Needed: 60 a year of the part that joins three suction bars to a robot's tool stem and feeds them all with vacuum.

Datum: the stem's axis; x across the bars, y along them, in mm.
- Bars below, at x −200, 0 and 200. Each has an air inlet of 12 at its middle and M5 threads at ±35, ±70 from there. Their screws come from above.
- A rubber ring, 16 inside and 2 thick, seals each inlet.
- Stem above: foot 72 across, four M6 threads on a 57 circle at 45° to x. Its air arrives on the axis.
- A flat 2 mm lid lies between stem and part, over the whole top, and is bonded to the part with flange sealant.
- Vacuum 0.7 bar.
- Load: a 30 kg carton, which may hang from one outer bar alone. The robot also tilts it and holds it from the side, with its centre up to 317 from the part's underside.
- Little height and mass are allowed, since both load the wrist.

One flat plate can be both beam and air duct, which saves height. It is milled from 6061, 500 × 156 × 12 mm. The centres of the outermost screws lie 15 mm from the ends and 8 mm from the sides.

A groove in the top, 20 mm wide and 8 mm deep, joins the three inlets, and the lid closes it. A 12 mm hole leads down to each bar. Round it, underneath, lies a seat 20 mm across and 1.5 mm deep, which squeezes the 2 mm ring by a quarter.

A carton on one outer bar pulls with 294 N, 164 mm outside the stem's foot, or 48 N m. Its centre lies up to 323 mm from the plate's middle, so when tilted it pulls on a lever of up to √(164² + 323²) = 362 mm, or 107 N m. Less groove and holes, the section has a modulus of about 3,100 mm³, so the stress is 15 MPa hanging and 34 MPa at the worst tilt. 6061-T6 yields at about 276 MPa.

The stem's M6 screws come from below. Their heads sink 6.5 mm into counterbores beside the groove, so that the middle bar lies flat.

The model, in FreeCAD:

```python
"""Manifold."""

import math
import FreeCAD as App
import Part
from FreeCAD import Vector

Z = Vector(0, 0, 1)  # up
CLEAR = {3: 3.4, 4: 4.5, 5: 5.5, 6: 6.6, 8: 9, 10: 11, 12: 13.5, 16: 17.5, 20: 22}
WAVE_25_OUT_PCD = 57
STEM_SCREW_SINK = 6.5
MANIFOLD = (500, 156, 12)
MANIFOLD_GROOVE = (20, 8)
PORT_D = 12
PORT_RING = (16, 2)
BAR_PITCH = 200
BAR_SCREWS = (70, 140)


def polar(r, angle, centre=(0, 0)):
    return centre[0] + r * math.cos(math.radians(angle)), centre[1] + r * math.sin(math.radians(angle))


def ring(pcd, count, start=0, centre=(0, 0)):
    return [polar(pcd / 2, start + 360 * k / count, centre) for k in range(count)]


def corners(wide, high, centre=(0, 0)):
    return [(centre[0] + u * wide / 2, centre[1] + v * high / 2) for u, v in ((-1, -1), (1, -1), (1, 1), (-1, 1))]


def on_z(z, spots=((0, 0),)):
    return [Vector(x, y, z) for x, y in spots]


def slot(a, b, wide):
    a, b = Vector(a[0], a[1], 0), Vector(b[0], b[1], 0)
    along = (b - a).normalize() * (wide / 2)
    side = Vector(-along.y, along.x, 0)
    edges = [
        Part.LineSegment(a - side, b - side).toShape(),
        Part.Arc(b - side, b + along, b + side).toShape(),
        Part.LineSegment(b + side, a + side).toShape(),
        Part.Arc(a + side, a - along, a - side).toShape(),
    ]
    return Part.Face(Part.Wire(edges))


def along_z(sketch, z0, z1):
    return sketch.translated(Z * z0).extrude(Z * (z1 - z0))


def drill(points, way, d, depth):
    """Holes from these points on a face that looks that way."""
    return [Part.makeCylinder(d / 2, depth, point, way * -1) for point in points]


def pierce(spots, d, t):
    return drill(on_z(t, spots), Z, d, t)


BAR_XS = (-BAR_PITCH, 0, BAR_PITCH)
MANIFOLD_SCREWS = [spot for x in BAR_XS for spot in corners(*BAR_SCREWS, (x, 0))]
STEM_SCREWS = ring(WAVE_25_OUT_PCD, 4, 45)
PORT_RING_SEAT = (PORT_RING[0] + 2 * PORT_RING[1], 0.75 * PORT_RING[1])


def make_manifold():
    thick, ports = MANIFOLD[2], [(x, 0) for x in BAR_XS]
    plate = Part.makeBox(*MANIFOLD, Vector(-MANIFOLD[0] / 2, -MANIFOLD[1] / 2, 0))
    plate = plate.cut(along_z(slot(ports[0], ports[-1], MANIFOLD_GROOVE[0]), thick - MANIFOLD_GROOVE[1], thick))
    plate = plate.cut(pierce(ports, PORT_D, thick))
    plate = plate.cut(drill(on_z(0, ports), Z * -1, *PORT_RING_SEAT))
    plate = plate.cut(pierce(MANIFOLD_SCREWS, CLEAR[5], thick))
    plate = plate.cut(pierce(STEM_SCREWS, CLEAR[6], thick))
    plate = plate.cut(drill(on_z(0, STEM_SCREWS), Z * -1, 11, STEM_SCREW_SINK))
    return plate


result = make_manifold()
Part.show(result)
```
